This piece is the front, control face and top of an operator's console for someone standing. It carries a touch screen with a 180 × 126 mm bezel, a 170 × 116 mm cut-out and 46 mm depth with its plug. It also carries a row of four 22 mm devices: start, stop, a lamp, and an emergency button with a 36 mm head. These reach 47 mm behind the panel, and their contact blocks are 30 × 38 mm. Measured from the post's axis, a steel floor 4.8 mm thick and 203 mm wide runs from 68.5 mm in front to 70 mm behind. Flat sides close the ends. A removable back seats 70 mm behind, with its upper M4 screws 80 mm to each side and 221 mm above the underside. It must take a 150 N push. Need: 60 a year.

One folded strip can make front, button ledge, screen face, top and rear lip, so the only welds are at the ends and the floor. I use DC01 of 1.52 mm, laser-cut with all openings, given four bends of 3 mm inside radius, and powder-coated after welding.

The strip is 206 mm wide, which leaves 13 mm beside the screen. The front rises 69 mm. Under the buttons that gives about 69 mm above the floor, enough for 47 mm of device and its cable. The ledge slopes up 10° and has four 22.3 mm holes at 45 mm pitch, so the emergency head stands clear of its neighbour. The screen face leans back 10° toward a standing person's eyes. It is 160 mm long, with 30 mm below the cut-out and 14 mm above.

The top ends at 238 mm in a 26 mm lip, which stiffens the open rear edge and takes two pressed-in nuts for the back.

CAD program (FreeCAD, mm):

```python
"""Console shell."""

import math
import FreeCAD as App
import Part
from FreeCAD import Vector

BACK = Vector(0, 1, 0)
SIDES = (-1, 1)
CLINCH = {3: (4.2, 6.3, 1.5), 4: (5.4, 7.9, 2)}  # self-clinching nuts: hole, body, height
SHEET = 1.52
CONSOLE_W = 206
CONSOLE_H = 238
CONSOLE_R = 3
LEDGE_Z = 69
LEDGE_BACK = -8
LEDGE_SLOPE = 10
SCREEN_LEAN = 10
CONSOLE_D = 140
CONSOLE_LIP = 26
BACK_SCREW_X, BACK_SCREW_ZS = 80, (25, CONSOLE_H - 17)
OPERATOR_HOLE = 22.3
OPERATOR_PITCH = 45
OPERATOR_IN = 30
SCREEN_UP = 88
SCREEN_CUT_W = 170
SCREEN_CUT_H = 116


def place(x, y, z, tilt=0):
    """A place at a point, tilted about the x axis."""
    return App.Placement(Vector(x, y, z), App.Rotation(Vector(1, 0, 0), tilt))


def bend(solid, corners, radius):
    """Round the long edges that run through these corners of the side view."""
    centres = [Vector(0, y, z) for y, z in corners]
    edges = [e for e in solid.Edges if any(e.CenterOfMass.distanceToPoint(c) < 0.001 for c in centres)]
    return solid.makeFillet(radius, edges)


def console_line(inset):
    """Front, ledge, screen face and top in side view, inset from the outside."""
    knee = LEDGE_Z + (LEDGE_BACK + CONSOLE_D / 2) * math.tan(math.radians(LEDGE_SLOPE))
    brow = LEDGE_BACK + (CONSOLE_H - knee) * math.tan(math.radians(SCREEN_LEAN))
    corners = [(-CONSOLE_D / 2, 0), (-CONSOLE_D / 2, LEDGE_Z), (LEDGE_BACK, knee), (brow, CONSOLE_H), (CONSOLE_D / 2, CONSOLE_H)]
    halves = [math.radians(slope) / 2 for slope in (90, 90, LEDGE_SLOPE, 90 - SCREEN_LEAN, 0, -90)]
    return [(y + inset * math.sin(a + b) / math.cos(a - b), z - inset * math.cos(a + b) / math.cos(a - b)) for (y, z), a, b in zip(corners, halves, halves[1:])]


SCREEN_SEAT = place(0, *console_line(0)[2], 90 - SCREEN_LEAN) * place(0, SCREEN_UP, 0)
OPERATOR_SEATS = [place(0, -CONSOLE_D / 2, LEDGE_Z, LEDGE_SLOPE) * place((k - 1.5) * OPERATOR_PITCH, OPERATOR_IN, 0) for k in range(4)]
TOP_BACK_SEATS = [Vector(s * BACK_SCREW_X, CONSOLE_D / 2, BACK_SCREW_ZS[1]) for s in SIDES]

outer = console_line(0)
inner = console_line(SHEET)
lip_z = CONSOLE_H - CONSOLE_LIP
outline = [*outer, (outer[-1][0], lip_z), (inner[-1][0], lip_z), *reversed(inner)]
points = [Vector(-CONSOLE_W / 2, y, z) for y, z in outline]
shell = Part.Face(Part.makePolygon(points + points[:1])).extrude(Vector(CONSOLE_W, 0, 0))

# the knee bends the other way from the rest
shell = bend(shell, [outer[1], inner[2], outer[3], outer[4]], CONSOLE_R + SHEET)
shell = bend(shell, [inner[1], outer[2], inner[3], inner[4]], CONSOLE_R)

window = Part.makeBox(SCREEN_CUT_W, SCREEN_CUT_H, 4 * SHEET, Vector(-SCREEN_CUT_W / 2, -SCREEN_CUT_H / 2, -2 * SHEET))
cuts = [window.transformed(SCREEN_SEAT.toMatrix())]
operator = Part.makeCylinder(OPERATOR_HOLE / 2, 4 * SHEET, Vector(0, 0, -2 * SHEET))
cuts += [operator.transformed(seat.toMatrix()) for seat in OPERATOR_SEATS]
cuts += [Part.makeCylinder(CLINCH[4][0] / 2, 4 * SHEET, at - BACK * (2 * SHEET), BACK) for at in TOP_BACK_SEATS]

result = shell.cut(cuts)
Part.show(result)
```
